Design one half of the weather cover for a robot's shoulder housing, the half at y < 0; the split plane holds both of the housing's axes. Take z = 0 at the joint's turning plane. The housing's barrel is 152 mm across from z = 8 up to z = 159, with a domed lid to z = 181. Its branch leaves at z = 83: 146 mm across to x = 61, narrowing to 116 mm at x = 101, then a 104 mm tube from x = 135. The next link's cover ends at z = -1 with a 156 mm opening and turns against this one; inside it that link's neck, 148 mm across, reaches up to z = 6. At x = 200 a sleeve 116 mm across takes over. The arm works in rain, people may touch it, and the cover must come off for service. Twenty a year.

A cover that people touch and fitters open should be soft, so this is 1 mm fabric, cut and shaped, and joined to its other half along the split plane. With both edges sewn, the cover could only be cut off for service, so only the long edge is sewn. The short edge under the branch has an open-ended zip 120 mm long, from x = 80 to x = 200, set in behind the cloth, where there is room 5 mm deep or more. A flap of the same cloth keeps the rain off it: it is sewn to this half and lies 15 mm over the other. It runs on down outside the hem and ends at z = 0, 1 mm short of the next cover; behind the hem it would jam on the barrel's edge.

The other half's designer is asked for the zip's second side. That half is also sewn to the sleeve, and the sleeve to the elbow's cover, so the three come off together: their designers are asked for a 263 mm zip along one edge of the sleeve, and for one like this under the elbow's branch.

The turning joint decides the lower edge. The hem is 154 mm across and runs down to z = -5, so it tucks 4 mm into the next cover with 1 mm of gap all round, and the two can turn without a slit facing the rain. Inside, the hem is 152 mm across: it runs 2 mm clear of the next link's neck, and the cloth closes on the barrel's edge at z = 8. Above it the cloth widens to 166 mm at half height and comes in to 164 mm, 5 mm clear of the barrel, then rounds over at 20 mm radius to a top whose inside lies 2 mm above the lid.

Along the branch the section starts as an oval, 158 mm wide and 154 mm high, and narrows to a 116 mm circle at x = 200. It meets the sleeve there without a step, except at the flap, which stands 1.1 mm proud, and keeps 5 mm off the tube.

The part in CadQuery (millimetres):

```python
"""Shoulder hood right."""

import cadquery as cq

# The joint, size 32
BARREL = 152
AXIS = 83
LID = 22
R = BARREL / 2
TOP_Z = AXIS + R + LID

CLOTH, HEM = 1, 5  # at each joint the housing's hood runs on so far under, or over, the next section
SHOULDER_HOOD = (R, 6, -HEM, TOP_Z + 3, 20, AXIS, ((0, 79, 77), (75, 77, 76), (135, 66, 65), (170, 61, 60), (200, 58, 58)))
FLAP_W, FLAP_END, FLAP_PLAY = 15, 0, 0.1  # the zip's flap: its reach to each side of the split, its lower end, and its play over the other half


def block(x0, x1, y0, y1, z0, z1):
    return cq.Workplane("XY", origin=(x0, y0, z0)).box(x1 - x0, y1 - y0, z1 - z0, centered=False)


def hood_body(hood, inset, past=0):
    """The hood over one housing: its outside (inset 0) or the room in it, running past both cuffs."""
    radius, slack, hem, top, crown, height, rows = hood
    tight, loose = radius + CLOTH - inset, radius + slack - inset
    body = (
        cq.Workplane("XZ")
        .moveTo(0, hem - past)
        .lineTo(tight, hem - past)
        .lineTo(tight, 4)
        .spline(
            [(loose - slack / 6, 0.25 * top), (loose, top - crown)],
            tangents=[(0, 1), (0, 1)],
            includeCurrent=True,
        )
        .radiusArc((loose - crown + inset, top - inset), inset - crown)
        .lineTo(0, top - inset)
        .close()
        .revolve(360, (0, 0, 0), (0, 1, 0))
    )
    sections = [
        cq.Wire.makeEllipse(
            wide - inset, high - inset, cq.Vector(x, 0, height), cq.Vector(1, 0, 0), cq.Vector(0, 1, 0)
        )
        for x, wide, high in rows
    ]
    body = body.union(cq.Workplane(obj=cq.Solid.makeLoft(sections)))
    if past:
        x, wide, high = rows[-1]
        cuff = cq.Workplane("YZ", origin=(x, 0, height)).ellipse(wide - inset, high - inset).extrude(past)
        body = body.union(cuff)
    return body


hood = SHOULDER_HOOD
side = -1

# The flap lies outside the short edge; the zip that is sewn in behind that edge is left off
flap = hood_body(hood, -CLOTH - FLAP_PLAY).intersect(block(R - 10, 400, -FLAP_W, FLAP_W, FLAP_END, 40))

other_half = hood_body(hood, -FLAP_PLAY, 5).intersect(block(-400, 400, -400, 0, -400, 400))

part = (
    hood_body(hood, 0)
    .intersect(block(-400, 400, 0, 400, -400, 400))
    .union(flap)
    .cut(other_half)
    .cut(hood_body(hood, CLOTH, 5))
)
if side < 0:
    part = part.mirror("XZ")

result = part
```
